Rain falls through the roof slots of a generator set into its hot-air chamber, where the floor has an opening down to the fuel bund, 1,080 mm wide and 183 mm long, between a bulkhead and the rear deck. This part closes the opening and leads the water onto the deck, which has its own drains. Measured from the bulkhead's rear face, the centre line and the deck's top, the deck has M5 threads 196 mm back and the bulkhead 5.5 mm holes 15 mm up, both at 0 and 380 mm to each side; wall feet begin 553 mm to each side, the silencer's saddles stand on the deck from 213 mm back, and braces reach it behind 217 mm; it carries nothing but water, and 400 are needed a year.

Water must find only one way out, toward the deck. So the part is a shallow tray with 25 mm rims at the bulkhead and both sides, and a flat rear edge over which the water runs off.

It is cut by laser and folded from 2 mm galvanised sheet, which brings its own protection from rain and needs no painting.

The floor is 1,100 mm wide and 210 mm deep. It passes the opening by 10 mm at each side and lies on the deck for 27 mm, yet stays 3 mm from the wall feet and the saddles and at least 7 mm from the braces. The front corners are left open by 5 mm for folding; these gaps lie outside the opening, but above the rounded inner edges of the skid's side members, which lead water down into the bund. Unsealed, the tray would leak at both corners, and water that runs down the bulkhead would get behind the front rim, straight above the opening. So this rim is bedded on sealant over its whole length as it is screwed to the bulkhead. The tray then slides 100 mm forward over the deck together with the bulkhead, which would wipe off any sealant under the floor. The rest is therefore sealed from above, once the tray is in place and before the silencer and the walls are fitted: each corner gap is filled from the side member to the top of the rims, and a bead closes the floor's edge along both sides and at the rear. The bead keeps within the 3 mm left there, and at the rear it stands no higher than the 2 mm floor, so that the water still runs off. The three rear screws get sealant under their heads. Behind the tray, an open groove between each side of the deck and the rounded side member still leads into the bund for 58 mm; sealant fills it level with the deck, for 60 mm from the tray's rear edge. The sealant is a neutral-curing silicone for 200 °C, as the hot silencer hangs over the rear edge and the acid in common silicone attacks zinc. Three 5.5 mm holes in the front rim and three near the rear edge take M5 screws.

The model, in build123d:

```python
"""Rain tray."""

import math
from functools import cache
from build123d import *

SHEET = 2  # thickness
FOLD = 2 * SHEET  # outside radius of its bends
CLEAR = {4: 4.5, 5: 5.5, 6: 6.6, 8: 9, 10: 11, 12: 13.5, 16: 17.5}
X, Y, Z = Vector(1, 0, 0), Vector(0, 1, 0), Vector(0, 0, 1)
SKID_T = 5
RAIL_X = 545
RAIN_TRAY_HALF, RAIN_TRAY_DEEP, RAIN_TRAY_RIM = RAIL_X + SKID_T, 210, 25
RAIN_TRAY_FEET, RAIN_TRAY_SCREWS = ([(x, v) for x in (-380, 0, 380)] for v in (RAIN_TRAY_DEEP - 14, RAIN_TRAY_RIM - 10))
CUT = Mode.SUBTRACT


def outline(*points):
    """A face through (u, v) points; (u, v, radius) rounds that corner."""
    spots, corners, edges = [Vector(*p[:2]) for p in points], [], []
    for k, (point, spot) in enumerate(zip(points, spots)):
        if len(point) < 3 or not point[2]:
            corners.append([spot])
            continue
        back, on = ((spots[(k + step) % len(spots)] - spot).normalized() for step in (-1, 1))
        half, r = math.acos(back.dot(on)) / 2, point[2]
        corners.append([spot + back * (r / math.tan(half)), spot + (back + on).normalized() * (r / math.sin(half) - r), spot + on * (r / math.tan(half))])
    for here, following in zip(corners, corners[1:] + corners[:1]):
        if len(here) == 3:
            edges.append(Edge.make_three_point_arc(*here))
        if (following[0] - here[-1]).length > 1e-6:
            edges.append(Edge.make_line(here[-1], following[0]))
    return [Face(Wire(edges))]


def bent(points, t, r=None):
    """The section of a folded sheet, inside radius r. The points run along one face; the metal lies to their left."""
    spots, r = [Vector(*p) for p in points], r or (t if t < 6 else math.ceil(1.2 * t))
    lefts = [Z.cross((b - a).normalized()) for a, b in zip(spots, spots[1:])]
    near, far = [], []
    for spot, a, b in zip(spots, lefts[:1] + lefts, lefts + lefts[-1:]):
        turn, other = a.cross(b).Z, spot + (a + b) * (t / (1 + a.dot(b)))
        radii = (0, 0) if abs(turn) < 1e-9 else (r + t, r) if turn > 0 else (r, r + t)
        near.append((spot.X, spot.Y, radii[0]))
        far.append((other.X, other.Y, radii[1]))
    return outline(*near, *reversed(far))


def discs(d, centres=((0, 0),)):
    return [Face(Wire.make_circle(d / 2, Plane((u, v, 0)))) for u, v in centres]


def pad(sketch, axis, start, end, mode=Mode.ADD, at=Location(), draft=0):
    """Extrudes a sketch along X, Y or Z from start to end; at places the feature."""
    plane = Plane.YZ if axis == X else Plane.XZ if axis == Y else Plane.XY
    place = at * Pos(axis * start) * plane.location
    faces, way = [face.moved(place) for face in sketch], way_in(at, axis) * math.copysign(1, end - start)
    if draft:
        faces = [face if face.normal_at().dot(way) > 0 else -face for face in faces]
    extrude(faces, amount=abs(end - start), dir=way, taper=draft, mode=mode)


def holes(d, centres, axis, start, end, at=Location()):
    pad(discs(d, centres), axis, start, end, CUT, at)


def point_in(frame, point):
    return (frame * Pos(Vector(point))).position


def way_in(frame, way):
    return point_in(frame, way) - frame.position


@cache
def make_rain_tray():
    """Floor of the discharge chamber between bulkhead and rear deck: it keeps rain out of the bund."""
    w, rim = RAIN_TRAY_HALF, RAIN_TRAY_RIM
    with BuildPart() as tray:
        pad(bent([(-w, rim), (-w, 0), (w, 0), (w, rim)], SHEET), Y, FOLD + 1, RAIN_TRAY_DEEP)
        pad(bent([(0, rim), (0, 0), (RAIN_TRAY_DEEP, 0)], SHEET), X, FOLD + 1 - w, w - FOLD - 1)  # silicone fills the open corners once the tray is in place
        holes(CLEAR[5], RAIN_TRAY_FEET, Z, 0, SHEET)
        holes(CLEAR[5], RAIN_TRAY_SCREWS, Y, 0, SHEET)
    return tray.part


result = make_rain_tray()
```
